An electric hoist has an open cast frame. One end holds its electrics, the other its motor, and both need closing. Sizes are from the middle of the frame's end face: x level, z up.

- The face is an eight-sided rim. Outside corners: x −177, z ±117; −109, ±177; 114, ±177; 178, ±110. Its opening is 10 to 21 mm smaller all round.
- Electrics and cables stand out up to 193 mm, the motor 183.
- Four separate lugs, 16 mm wide, are bonded inside top and bottom at x −40 and 60, from 7 to 36 mm deep. At the motor's end these positions are mirrored in x. The outside there lies flush with the frame, at z ±177.
- Drive and a 100 W braking resistor need air. No opening may admit a 12 mm finger.
- 230 V inside, so it must not feed a fire.
- 240 a year.

Since the lug positions at the two ends are mirror images, a cover that is symmetrical top to bottom fits both when turned round. One mould then makes all 240. It is injection moulded in flame-retardant ABS, with a 3 mm wall, 1° of draft and a radius in the inside corners.

The body follows the frame's outline and is 275 mm deep, more than the 193 mm its contents need. A raised pad on top and bottom comes flush with the frame at 177 mm and gives the lugs a flat seat.

All openings are on one side, so a single slide in the mould forms them: 40 slots in four columns, 7 mm wide at 17 mm pitch. They open about 130 cm² to the air, and are too narrow for a finger. The facets toward the closed end and the shallow scoops in the corners are styling, and draw with the mould.

The model, in FreeCAD:

```python
"""Hoist cover, with its open rim on z = 0 and its closed end up: y here is the brief's z, and x is the brief's x at the electrics.
The same cover closes both ends of the frame; at the motor it is turned round, so that x is reversed. Its vents face the brief's +x over the electrics, and -x over the motor."""

import FreeCAD as App
import Part
from FreeCAD import Vector
import math

UP = Vector(0, 0, 1)
SIDES = (-1, 1)
COVER_L, COVER_WALL, COVER_DRAFT, COVER_BLEND = 275, 3, 1, 9
COVER_FILLET, SCOOP_RIM = COVER_WALL / 2, 3  # in every inside corner, and on the scoops' rims
COVER_SECTION = [(-169, 113), (-105, 170), (110, 170), (160, 105), (169, 0)]
COVER_PAD, COVER_PAD_H, COVER_PAD_L, COVER_BROW, COVER_BROW_Z = (-72, 95), 177, 178, 135, 252
SCOOP_R, SCOOP_DEPTH, SCOOP_FROM = 60, 4, 6  # shallow and long, so that it draws
END_SCOOP, END_SCOOP_R, END_SCOOP_DEPTH, END_SCOOP_FROM = (142, 123), 40, 10, 202  # in the two corners beyond the vents
VENT_COUNT, VENT_PITCH, VENT_FIRST, VENT_W = 10, 17, 32, 7
VENT_ROWS = [(52, 66, 148), (124, 30, 118)]  # above and below the ridge: height, length and inner end of the slots


def both_halves(points):
    return [*points, *((x, -y) for x, y in points[::-1] if y)]


def trim(shape, point, normal):
    """The solid without what lies beyond the plane, on the side of its normal."""
    beyond = Part.makeBox(2000, 2000, 1000, Vector(-1000, -1000, 0))
    beyond.Placement = App.Placement(point, App.Rotation(UP, normal))
    return shape.cut(beyond).Solids[0]


def seam(shape, a, b):
    """The edges of the shape along which the skins of a and b cross."""
    edges = []
    for edge in shape.Edges:
        if edge.Degenerated:
            continue
        middle = Part.Vertex(edge.valueAt((edge.FirstParameter + edge.LastParameter) / 2))
        if all(middle.distToShape(solid.Shells[0])[0] < 0.01 for solid in (a, b)):
            edges.append(edge)
    return edges


def rounded(shape, radius, edges):
    """The solid with the edges rounded, begun at the first of them from which the fillet can run round."""
    for i in range(len(edges)):
        try:
            return shape.makeFillet(radius, edges[i:] + edges[:i]).Solids[0]
        except (Part.OCCError, IndexError):
            continue
    raise ValueError("no fillet of radius %g on %d edges" % (radius, len(edges)))


def cover_body(inset=0):
    """The faceted shape of a hoist cover with its edges blended, or with an inset the room inside it."""
    under = 2 * COVER_BLEND
    draft = math.radians(COVER_DRAFT)

    def facet(shape, a, b, c):
        a, b, c = Vector(*a), Vector(*b), Vector(*c)
        normal = (b - a).cross(c - a).normalize()
        outward = normal if normal.dot(a - Vector(0, 0, COVER_L / 2)) > 0 else normal * -1
        return trim(shape, a - outward * COVER_BLEND, outward)

    def drafted(points, length):
        points = both_halves(points)
        shape = Part.makeBox(600, 600, length + under - COVER_BLEND, Vector(-300, -300, -under))
        for a, b in zip(points, points[1:] + points[:1]):
            out = Vector(a[1] - b[1], b[0] - a[0], 0).normalize()
            shape = trim(shape, Vector(a[0], a[1], 0) - out * COVER_BLEND, out * math.cos(draft) + UP * math.sin(draft))
        return shape

    def blended(shape):
        shape = shape.makeOffsetShape(COVER_BLEND - inset, 0.0001, inter=True, join=0)
        return trim(shape, Vector(0, 0, -COVER_WALL), UP * -1)

    def scoop(shape, corner, out, radius, depth, start):
        out = Vector(out).normalize()
        centre, foot = corner + out * (radius - depth) + Vector(0, 0, start - inset), radius + inset

        def at(r, z):
            return centre + out * r + UP * z

        r = COVER_FILLET + inset
        half = (math.pi / 2 + draft) / 2
        reach = r / math.tan(half)  # from the foot's corner to the ends of its round
        floor_end = at(foot - reach, 0)
        side_end = at(foot + reach * math.sin(draft), reach * math.cos(draft))
        section = Part.Wire([
            Part.LineSegment(at(0, 0), floor_end).toShape(),
            Part.Arc(floor_end, at(foot - reach + r * math.cos(half), r - r * math.sin(half)), side_end).toShape(),
            Part.LineSegment(side_end, at(foot + COVER_PAD_L * math.tan(draft), COVER_PAD_L)).toShape(),
            Part.LineSegment(at(foot + COVER_PAD_L * math.tan(draft), COVER_PAD_L), at(0, COVER_PAD_L)).toShape(),
            Part.LineSegment(at(0, COVER_PAD_L), at(0, 0)).toShape(),
        ])
        tool = Part.Face(section).revolve(centre, UP, 360)
        scooped = shape.cut(tool).removeSplitter().Solids[0]
        # from the floor up, as the rim fades out at its upper end
        rim = sorted(seam(scooped, shape, tool), key=lambda edge: edge.CenterOfMass.z)
        return rounded(scooped, COVER_FILLET if inset else SCOOP_RIM, rim)

    (back, back_h), (heel, top), (toe, _), (front, front_h), (ridge, _) = COVER_SECTION
    rear, fore = COVER_PAD

    pad = drafted([(rear - 38, 120), (rear, COVER_PAD_H), (fore, COVER_PAD_H), (fore + 36, 120)], COVER_BROW_Z)
    for s in SIDES:
        pad = facet(pad, (0, s * (COVER_PAD_H - 3), COVER_PAD_L), (1, s * (COVER_PAD_H - 3), COVER_PAD_L), (0, s * (COVER_BROW - 4), COVER_BROW_Z))
    pad = blended(pad)

    body = drafted(COVER_SECTION, COVER_L)
    for s in SIDES:
        body = facet(body, (0, s * top, 0), (1, s * top, 0), (0, s * COVER_BROW, COVER_BROW_Z))
        body = facet(body, (0, s * COVER_BROW, COVER_BROW_Z), (1, s * COVER_BROW, COVER_BROW_Z), (0, s * 122, COVER_L))
        body = facet(body, (back + 1, s * back_h, 0), (heel + 1, s * top, 0), (back + 1, s * 98, 240))
        body = facet(body, (front, s * (front_h - 13), 245), (118, s * COVER_BROW, 245), (108, s * 122, COVER_L))
    body = facet(body, (back, 0, 234), (back, 1, 234), (-140, 0, 258))
    body = facet(body, (-140, 0, 258), (-140, 1, 258), (-80, 0, COVER_L))
    body = facet(body, (ridge, 0, 247), (ridge, 1, 247), (145, 0, COVER_L))
    body = blended(body)

    padded = body.fuse(pad).removeSplitter().Solids[0]
    corners = [edge for edge in seam(padded, body, pad) if edge.CenterOfMass.z > 0]
    body = rounded(padded, COVER_FILLET + inset, corners)
    for s in SIDES:
        body = scoop(body, Vector((back + heel) / 2 + 1, s * (back_h + top) / 2, 0), Vector(back_h - top, s * (heel - back), 0), SCOOP_R, SCOOP_DEPTH, SCOOP_FROM)
        body = scoop(body, Vector(END_SCOOP[0], s * END_SCOOP[1], 0), Vector(top - front_h, s * (front - toe), 0), END_SCOOP_R, END_SCOOP_DEPTH, END_SCOOP_FROM)
    return trim(body, Vector(0, 0, 0), UP * -1)


def cover_vents(start=COVER_SECTION[-1][0] + 1):
    """The slots, from in front of the cover to behind its wall."""
    slots = []
    r = VENT_W / 2
    for y, length, x in VENT_ROWS:
        for s in SIDES:
            a, b = s * y - length / 2 + r, s * y + length / 2 - r
            for i in range(VENT_COUNT):
                z = VENT_FIRST + i * VENT_PITCH
                slot = Part.Wire([
                    Part.LineSegment(Vector(x, a, z - r), Vector(x, b, z - r)).toShape(),
                    Part.Arc(Vector(x, b, z - r), Vector(x, b + r, z), Vector(x, b, z + r)).toShape(),
                    Part.LineSegment(Vector(x, b, z + r), Vector(x, a, z + r)).toShape(),
                    Part.Arc(Vector(x, a, z + r), Vector(x, a - r, z), Vector(x, a, z - r)).toShape(),
                ])
                slots.append(Part.Face(slot).extrude(Vector(start - x, 0, 0)))
    return Part.makeCompound(slots)


result = cover_body().cut(cover_body(COVER_WALL)).cut(cover_vents())
Part.show(result)
```
